Give a floor-cleaning roller its working surface. Datum: the roller's axis, at mid-length.

The core is an ABS tube, 20 mm outside and 149 mm long, closed at both ends by flanges of 12.3 mm radius. The floor is 20 mm from the axis, and the tunnel round the roller has an inside radius of 21.5 mm.

Six bought strip brushes, three to each half, must be held and stay replaceable in production until the flanges go on. Their dovetail feet are 3.8 mm wide at radius 10.8 and 2.2 mm at radius 13.4. They stand 120° apart and twist by 45° from the middle to each end, left-handed in the right half (+X) and right-handed in the left. Between them something soft should wipe the floor.

Dirt leaves through an opening 88 mm wide in the middle of the tunnel. Seen from its right end, the roller turns clockwise at 1,200 rpm, with up to 0.15 N m if it jams. 100,000 a year.

TPU does both jobs here: it wipes the floor, and it is soft enough to be stripped from a mould that forms twisted undercuts. It is moulded straight over the tube, which saves an assembly step.

The base layer is 1.4 mm thick. Three ridges rise from it to radius 13.4, each with a dovetail channel 0.04 mm larger than the brush's foot all round. The strips slide in from the ends, and the flanges then shut them in.

Three fins stand midway between the ridges. They reach radius 20, so they just touch the floor. They taper from 1.8 mm at the root to 1.2 mm at the tip, which lets them bend and leave the mould.

Fins follow the brushes' twist. The two halves form a chevron whose ends meet the floor first, so dirt is moved toward the middle, where the opening is. The sleeve ends 0.2 mm short of the tube at each side, clear of the flanges.

The part in CadQuery (millimetres):

```python
"""Roller sleeve. Three fins, and between them three dovetail channels for the bristle strips."""

import cadquery as cq

ROLLER_R = 20
ROLLER_HALF = 74.5
ROLLER_TWIST = -45
CORE_R = 10
SLEEVE_R = 11.4
ROW_ANGLES = (110, 230, 350)
CHANNEL_R = (10.8, 13.4)


def wound(points):
    """A section that winds from the roller's middle to its right end."""
    return cq.Workplane("YZ").polyline(points).close().twistExtrude(SLEEVE_HALF, ROLLER_TWIST)


def chevron(points):
    return wound(points).mirror("YZ", union=True)


SLEEVE_HALF = ROLLER_HALF - 0.2


def dovetail(grow=0.0):
    """The foot of a bristle strip: 3.8 wide at the bottom and 2.2 at the neck."""
    low, neck = CHANNEL_R
    return [(neck, 1.1 + grow), (low - grow, 1.9 + grow), (low - grow, -1.9 - grow), (neck, -1.1 - grow)]


neck = CHANNEL_R[1]
fin = chevron([(SLEEVE_R - 0.6, -0.9), (ROLLER_R, -0.6), (ROLLER_R, 0.6), (SLEEVE_R - 0.6, 0.9)])
ridge = chevron([(CORE_R + 0.1, -3.9), (neck, -2.8), (neck, 2.8), (CORE_R + 0.1, 3.9)])
channel = chevron([*dovetail(0.04), (neck + 1, -1.14), (neck + 1, 1.14)])

sleeve = cq.Workplane("YZ").circle(SLEEVE_R).circle(CORE_R).extrude(SLEEVE_HALF, both=True)
for a in ROW_ANGLES:
    sleeve = sleeve.union(fin.rotate((0, 0, 0), (1, 0, 0), a - 60))
    sleeve = sleeve.union(ridge.rotate((0, 0, 0), (1, 0, 0), a))
for a in ROW_ANGLES:
    sleeve = sleeve.cut(channel.rotate((0, 0, 0), (1, 0, 0), a))

result = sleeve
```
